The bar described here keeps a palletizing robot's wrist level: it links two levers whose bearing centres are 1,350 mm apart. A weldable steel eye goes on each end. Each eye's shoulder lies 76 mm from its bearing centre and offers a face 57 mm high, in the plane of motion, by 37 mm wide. A locating spigot 12 mm long on the eye is cut to suit the bar. The force reaches 6 kN, and may reverse as the robot brakes; at that point the lever on the wrist is only 120 mm. Castings pass 30 mm to either side of the bar's middle plane. It works indoors, and 600 are made a year.

A long bar with a force that may reverse wants a hollow section, and one that welds well. I saw S355 box tube, 50 × 30 × 3 mm, to 1,350 − 2 × 76 = 1,198 mm. Paint follows after welding.

The tube stands with its 50 mm side in the plane of motion. It leaves a ledge of 3.5 mm all round on the eye's face, where a fillet weld can sit. To each side, 15 mm remain to the castings.

Its section is about 428 mm², so 6 kN gives 14 MPa, low enough for welds under alternating load. Buckling across the thin side would take about 67 kN. The tube stretches by 0.08 mm, which tilts the wrist by 0.04° on the 120 mm lever.

The part in build123d (millimetres):

```python
"""Top rod."""

from collections import namedtuple
from build123d import *

Bearing = namedtuple("Bearing", "bore outside width")
UPPER_ARM = 1350
ROD_BEARING = Bearing(30, 62, 25)  # BS2-2206-2RS
RodSize = namedtuple("RodSize", "bearing eye thickness neck tube_width tube_thickness wall circlip groove bevel")
LEVELLING = RodSize(ROD_BEARING, 92, 37, 76, 50, 30, 3, 2, 65, 0)  # circlip grooves to DIN 472; a fillet weld stands on the ledge round the tube
rod = LEVELLING
length = UPPER_ARM

with BuildPart() as tube:
    with BuildSketch(Plane.YZ.offset(rod.neck)):
        RectangleRounded(rod.tube_width, rod.tube_thickness, 1.5 * rod.wall)
        RectangleRounded(rod.tube_width - 2 * rod.wall, rod.tube_thickness - 2 * rod.wall, 0.5 * rod.wall, mode=Mode.SUBTRACT)
    extrude(amount=length - 2 * rod.neck)

result = tube.part
```
